Four uprights carry the upper half of a standing robot from its base to a waist plate. Please design one that serves at all four corners.

Measured from its lower end, which stands on a foot plate, the waist plate's underside is at 787 mm. A battery tray is carried on its side between 111 and 141 mm. On the face that looks to the front or the rear, a battery strap needs an M4 thread at 259 mm, and at the two rear corners an electronics panel needs M4 threads at 317 and 587 mm. All lie on the post's centre line.

Somebody leaning on the robot puts 25 N sideways on the upper end and up to 470 N along the post. Assume that the foot gives no fixity. Foot, tray and waist plate are mild steel, and the joints are permanent. 480 a year.

With a free foot, the bending moment is greatest at the top: 25 N × 787 mm = 19.7 N m. A 20 mm square tube with a 2 mm wall and corners rounded to 3 mm has a section modulus of 725 mm³, so the stress is 27 MPa. As a swaying column it buckles at π²EI/(2L)², about 6.1 kN, against 470 N. Mild steel S235 is ample, and it welds readily to plate and tray.

The post is sawn square to 787 mm and needs no other shaping. A 2 mm wall is too thin for a lasting M4 thread, so the three fixings are 6 mm holes for blind rivet nuts, all in one face and through one wall only.

The front corners use just the lowest hole. I drill all three in every post anyway, so that there is one part and one jig; a front post is simply turned half round.

The part in FreeCAD (millimetres):

```python
"""Post."""

import FreeCAD as App
import Part
from FreeCAD import Vector

PLATE = 5
BASE_Z = 28
POST = 20
POST_WALL = 2
WAIST_Z = 820
POST_NUT_HOLE = 6
STRAP_Z = 292
PANEL_SCREW_Z = (350, 620)


def holes(shape, places, normal, d, depth=2 * PLATE + 1):
    """Holes through a flange that lies on or under the plane."""
    return shape.cut([Part.makeCylinder(d / 2, depth, p - normal * (depth / 2), normal) for p in places])


POST_L = WAIST_Z - BASE_Z - PLATE


def rounded_bar(size, radius, length):
    bar = Part.makeBox(size, size, length, Vector(-size / 2, -size / 2, 0))
    upright = [e for e in bar.Edges if e.BoundBox.ZLength > length / 2]
    return bar.makeFillet(radius, upright)


def square_tube(size, wall, length):
    outer = rounded_bar(size, 1.5 * wall, length)
    inner = rounded_bar(size - 2 * wall, 0.5 * wall, length)
    return outer.cut(inner)


POST_HOLES = [z - BASE_Z - PLATE for z in (STRAP_Z, *PANEL_SCREW_Z)]

tube = square_tube(POST, POST_WALL, POST_L)
post = holes(tube, [Vector(0, POST / 2, z) for z in POST_HOLES], Vector(0, -1, 0), POST_NUT_HOLE)

result = post
Part.show(result)
```
